A rack-mounted console server needs its top and its two 240 mm sides closed, over a steel pan 431.4 wide, 42.4 high and 240 long (mm; x from the middle, y from one end, z from the underside). M3 nuts wait under the top at y 7 and 233, x ±62.75 and ±188.25, and behind the sides at y 7 and 233, z 21.7; M4 bracket screws pass through the sides at y 31, 120 and 209, z 12.2 and 31.2, into nuts of the pan, and the pan's sides are open for air over 53 by 27 round y 66 and 174, z 21.7. Nine contact dimples on each side of the pan, at z 38 and every 25 from y 20 to 220, stand out 0.34 and must touch bare metal. The M3 screws have undercut heads, 5.6 across and 0.8 high. The case holds mains supplies, so an earth lead joins the pan to an M4 x 12 stud under the top at x 200, y 165. Another unit may lie directly above, so the painted height stays within 43.65 with nothing standing up; width may reach 440, air holes 5 across, and the yearly need is 4,000.

A plain U of 1.0 mm galvanised steel does this with two bends. It is turret-punched, and powder-coated black on the outside only: the inner face stays bare zinc for the pan's dimples. The earth stud, a bought part that the program leaves out, is welded on before coating by capacitor discharge, which leaves the top unmarked.

Over the 42.4 mm pan it stands 43.4 mm high, or 43.52 mm with 0.06 mm of paint on the top and on the pan's underside. At 434 mm wide it leaves 0.3 mm of play on each side. The pan's dimples take that up and 0.04 mm more, so the sides spring out a little as it slides on over the pan.

The twelve M3 holes are countersunk to 5.6 mm. The cone is 0.7 mm deep and leaves 0.3 mm of the sheet below it, so the heads lie flush. The twelve bracket holes are plain, 5 mm for M4, because those screws pull on the pan's nuts.

Each air field has forty 4.5 mm holes in staggered rows with 1.5 mm webs. It is 51% open and, at 51.3 × 25.5 mm, lies wholly inside the pan's opening. The free lower corners are rounded to 2 mm.

The part in CadQuery (millimetres):

```python
"""Cover."""

import cadquery as cq

W, D, H = 434, 240, 43.4  # under the 43.65 of 1U when painted
T, R, CORNER = 1.0, 0.8, 2  # sheet, inside bend radius, free corners
SCREW_X, SCREW_Y = [125.5 * (i - 1.5) for i in range(4)], 7
CSK_M3 = (5.6, 4.2)
VENT_Y = (66, D - 66)
VENT_D, VENT_PITCH, VENT_COUNT = 4.5, (10.4, 6), (5, 4)  # two such grids, staggered: 51% open
VENT_GRIDS = [(s * VENT_PITCH[0] / 4, s * VENT_PITCH[1] / 4) for s in (-1, 1)]
EAR_Y, EAR_Z, EAR_CLEAR = (31, D / 2), (-9.5, 9.5), 5  # bracket screws: y from either end, z from mid-height; hole
COVER_Y = (SCREW_Y, D - SCREW_Y)
LID_SEATS = [(x, y) for x in SCREW_X for y in COVER_Y]
TAB_SEATS = [(y, 0) for y in COVER_Y]
SIDE_Y = (EAR_Y[0], EAR_Y[1], D - EAR_Y[0])
SIDE_SEATS = [(y, z) for y in SIDE_Y for z in EAR_Z]


def bent_block(width, height, radius):
    """Block with its two upper long edges rounded."""
    return (
        cq.Workplane("XY")
        .box(width, D, height, centered=(True, False, False))
        .edges("|Y and >Z")
        .fillet(radius)
    )


def countersinks(body, plane, seats, size, t=T):
    return (
        body.copyWorkplane(cq.Workplane(plane))
        .pushPoints(seats)
        .cskHole(size[1], size[0], 90, depth=t)
    )


cover = bent_block(W, H, R + T).cut(bent_block(W - 2 * T, H - T, R))
cover = cover.edges("|X and <Z").fillet(CORNER)

for y in VENT_Y:
    for dy, dz in VENT_GRIDS:
        vents = (
            cq.Workplane("YZ", origin=(0, y + dy, H / 2 + dz))
            .rarray(*VENT_PITCH, *VENT_COUNT)
            .circle(VENT_D / 2)
            .extrude(W, both=True)
        )
        cover = cover.cut(vents)

ear_holes = (
    cq.Workplane("YZ", origin=(0, 0, H / 2))
    .pushPoints(SIDE_SEATS)
    .circle(EAR_CLEAR / 2)
    .extrude(W, both=True)
)
cover = cover.cut(ear_holes)

cover = countersinks(cover, cq.Plane(origin=(0, 0, H)), LID_SEATS, CSK_M3)
for s in (-1, 1):
    side = cq.Plane(origin=(s * W / 2, 0, H / 2), xDir=(0, 1, 0), normal=(s, 0, 0))
    cover = countersinks(cover, side, TAB_SEATS, CSK_M3)

result = cover
```
